A front cover on a laboratory instrument is held by one sprung tab at each side; squeezing both frees it. Four units use this tab, so we need 12,000 a year.

Datum: x back from the seam between cover and side panel, depth inward from the panel's outer face, height from the tab's middle. The tab is carried by the cover, on a surface at x = -8.5. On one unit that surface is only the ends of three ribs, 14 mm apart in height. That unit's side panel also bulges: at the tab's middle its outer face stands 1.4 mm outside the datum, and the panel is 3.9 mm thick there.

The side panel is 2.5 mm thick and has a half-round opening of 19.5 mm radius, centred on the seam, through which the finger presses. Behind the panel are two lugs, 9 mm high, at heights of ±17 mm. Their rear faces are at x = 16.8 and they reach to a depth of 4.5 mm. On some units a window's flange begins 10 mm deep on the cover's surface.

Release should take 5 to 20 N, pressed about 10 mm behind the seam. The cover must snap on without squeezing.

Spring, finger pad and hooks are one injection moulding in PC-ABS, as 12,000 a year justify a tool and nothing then needs assembling.

A plate 40 mm high and 1.3 mm thick carries everything. Its foot, 4.3 mm wide, is welded to the cover and is long enough to span all three ribs. The pad is a hollow half-round cup of 18.7 mm radius that comes out flush through the panel's opening; in the bulging panel it lies up to 1.4 mm below the face. The cup stiffens the plate, so bending stays in the 7.3 mm strip between foot and cup. At 20 N the strip's root sees 20 x 16.5 = 330 N mm on a section modulus of 11.3 mm³, or 29 N/mm², which PC-ABS stands.

Two barbs, 2 mm high, hook 1.55 mm deep behind the lugs with 0.2 mm of play. Their fronts are square, to hold; their backs slope over 4 mm, so the cover pushes itself on. Fillets of 0.65 mm ease the corners at foot and cup.

The model, in CadQuery:

```python
"""Release tab. Origin: on the seam, in the pad's face; +y points into the unit."""

import math

import cadquery as cq

WALL = 2.5
DRAFT = 1
FACE = -11
PLAY = 0.3
TAB_PAD = (0, 18.7)
TAB_T = 1.3
BARB_X = 17
BARB_Z = 17
BARB_H = 2
TAB_BACK = WALL + BARB_H + 1.5 * PLAY

size = TAB_PAD

back, root = TAB_BACK, FACE + WALL


def key(inset):
    """The round pad, cut off straight at the seam; its walls lean inward by DRAFT."""
    top, low = back + inset, inset
    lean = back * math.tan(math.radians(DRAFT))
    x, r, flat = size[0], size[1] - inset, 0.8 + inset
    disc = (
        cq.Workplane("XY")
        .polyline([(x, top), (x - r, top), (x - r + lean, low), (x, low)])
        .close()
        .revolve(360, (x, 0), (x, 1))
    )
    side = (
        cq.Workplane("XY")
        .polyline([(flat, top), (flat + lean, low), (x + 20, low), (x + 20, top)])
        .close()
        .extrude(20, both=True)
    )
    return disc.intersect(side)


tab = (
    cq.Workplane("XY")
    .polyline([
        (root, back),
        (BARB_X + 5, back),
        (BARB_X + 5, back + TAB_T),
        (root + 2, back + TAB_T),
        (root + 2, back + TAB_T + 3),
        (root, back + TAB_T + 3),
    ])
    .close()
    .extrude(20, both=True)
    .edges(cq.selectors.NearestToPointSelector((root + 2, back + TAB_T, 0)))
    .fillet(TAB_T / 2)
)

tab = tab.union(key(0)).cut(key(TAB_T).edges("not >Y").fillet(TAB_T / 2))

# Rounds the foot of the pad
tab = tab.edges(
    cq.selectors.BoxSelector((0, back - 0.1, -19.5), (20, back + 0.1, 19.5), boundingbox=True)
).fillet(TAB_T / 2)

for z in (-BARB_Z, BARB_Z):
    barb = (
        cq.Workplane("XY", origin=(0, 0, z - 2.5))
        .polyline([(BARB_X, back), (BARB_X, back - BARB_H), (BARB_X + 1, back - BARB_H), (BARB_X + 5, back)])
        .close()
        .extrude(5)
    )
    tab = tab.union(barb)

result = tab
```
